A battery pack swings inside an inflated ball and needs a cover that won't harm the soft skin if a bump pushes it in. The pack's flat back plate is the datum; the ball's centre lies 180 mm behind it and 655.5 mm above the pack's middle. Nothing may reach further than 830 mm from that centre. The batteries and their tray fill 370 mm of width and 83 mm of depth. Four M4 standoffs end 89 mm from the plate, 130 mm to each side and 55 mm above and below the middle. A plug enters from the top, 90.5 mm right of the middle and 48 mm from the plate, through a mouth of 28 × 14 mm. Lead batteries give off hydrogen, which mustn't collect. Two a year.

The skin decides the shape. I vacuum-form 2.5 mm ABS, which comes off its tool with round edges anyway, and shape the lower edge to a sphere of 808 mm radius about the ball's centre. A bump then meets a smooth band, blended by 10 mm, and no corner.

The body is 400 mm wide, with 3 degrees of draft and 18 mm rounding at the front. A raised panel of about 214 × 144 mm stiffens the large flat between the screws.

Hydrogen rises, so two 16 mm holes in the top let it out, and one low in each end lets air in. A 34 mm hole clears the plug's mouth, whose diagonal is 31 mm. The rim stops 0.5 mm from the back plate, so the four screws seat the cover on its standoffs and not on its edge.

CAD program (CadQuery, mm):

```python
"""Battery cover. z = 0 is the back plate's face, towards the batteries; y = 0 is level with the ball's centre, 655.5 above the pack's middle."""

import math
import cadquery as cq

COVER_T, COVER_GAP, SKIRT = 2.5, 0.5, 10  # a forming tool runs SKIRT past the cover's rim
ARM_AT = 162
ARM_T = 15
FACE_AT = ARM_AT + ARM_T
BLOCK_W, BLOCK_TOP, BLOCK_R, BLOCK_CORNER = 200, -540, 782, 26
SWEEP_R, SWEEP_BLEND = 808, 10  # nothing reaches further from the ball's centre: 103 from the bladder
TRAY_POST_L = 8
BATTERY = (181, 167, 77)
BATTERY_TOP = -572
PAD_T = 4
BATTERY_X, BATTERY_Y = BATTERY[0] / 2, BATTERY_TOP - BATTERY[1] / 2
PLATE_T = 3
PACK_SOCKET_Z = 48
PACK_PLUG_D = 34
VENT_D, VENT_X, VENT_Y = 16, (-130, -45), -700  # gas leaves a pack at the top, and air comes in low at its ends
CLEAR = {3: 3.4, 4: 4.5, 5: 5.5, 6: 6.6, 8: 9}


def block_plan(half_width):
    """The outline through the centres of the block's corner rounds."""
    x, top, reach = half_width - BLOCK_CORNER, BLOCK_TOP - BLOCK_CORNER, BLOCK_R - BLOCK_CORNER
    low = -math.sqrt(reach**2 - x**2)
    return (
        cq.Workplane("XY", origin=(0, 0, -SKIRT))
        .moveTo(-x, low)
        .threePointArc((0, -reach), (x, low))
        .lineTo(x, top)
        .lineTo(-x, top)
        .close()
    )


TRAY_H = PAD_T + BATTERY[2]
TRAY_POST_AT = [(x, y) for x in (-130, 130) for y in (-55, 55)]


def tub(plan, corner, height, draft, radius, wall):
    """A drafted body with a rounded top, over a plan on z = 0. The plan runs through the centres of its corner rounds."""
    lean = math.radians(draft)
    return (
        plan.offset2D(corner + SKIRT * math.tan(lean) - wall / math.cos(lean), "arc")
        .extrude(SKIRT + height - wall, taper=draft)
        .faces(">Z")
        .edges()
        .fillet(radius - wall)
    )


BATTERY_COVER_H = TRAY_H + TRAY_POST_L + COVER_T


def battery_cover_body(wall=0):
    # the lower edge follows the ball, so that a bump meets a smooth band and no corner
    ball = cq.Workplane("XY", origin=(0, 0, -FACE_AT - PLATE_T)).sphere(SWEEP_R - wall)
    body = (
        tub(block_plan(BLOCK_W), BLOCK_CORNER, BATTERY_COVER_H, 3, 18, wall)
        .intersect(ball)
        .faces("%SPHERE")
        .sort(lambda f: f.Area())[-1]
        .edges()
        .fillet(SWEEP_BLEND - wall)
    )
    # raised, to stiffen the flat
    panel = cq.Workplane("XY", origin=(0, BATTERY_Y, -SKIRT)).rect(230 - 2 * 40, 160 - 2 * 40)
    return body.union(tub(panel, 40, BATTERY_COVER_H + 5, 5, 12, wall))


def make_battery_cover():
    below = (
        cq.Workplane("XY", origin=(0, BATTERY_Y, COVER_GAP))
        .rect(3 * BLOCK_W, 2 * BLOCK_W)
        .extrude(-2 * SKIRT)
    )
    post_holes = (
        cq.Workplane("XY", origin=(0, BATTERY_Y, BATTERY_COVER_H))
        .pushPoints(TRAY_POST_AT)
        .circle(CLEAR[4] / 2)
        .extrude(-COVER_T)
    )
    pack_top = (0, BLOCK_TOP, PACK_SOCKET_Z)
    plug_hole = (
        cq.Workplane("XZ", origin=pack_top)
        .pushPoints([(BATTERY_X, 0)])
        .circle(PACK_PLUG_D / 2)
        .extrude(7)
    )
    top_vents = (
        cq.Workplane("XZ", origin=pack_top)
        .pushPoints([(x, 0) for x in VENT_X])
        .circle(VENT_D / 2)
        .extrude(7)
    )
    end_vents = (
        cq.Workplane("YZ", origin=(0, VENT_Y, PACK_SOCKET_Z))
        .circle(VENT_D / 2)
        .extrude(BLOCK_W, both=True)
    )
    return (
        battery_cover_body()
        .cut(battery_cover_body(COVER_T))
        .cut(below)
        .cut(post_holes)
        .cut(plug_hole)
        .cut(top_vents)
        .cut(end_vents)
    )


result = make_battery_cover()
```
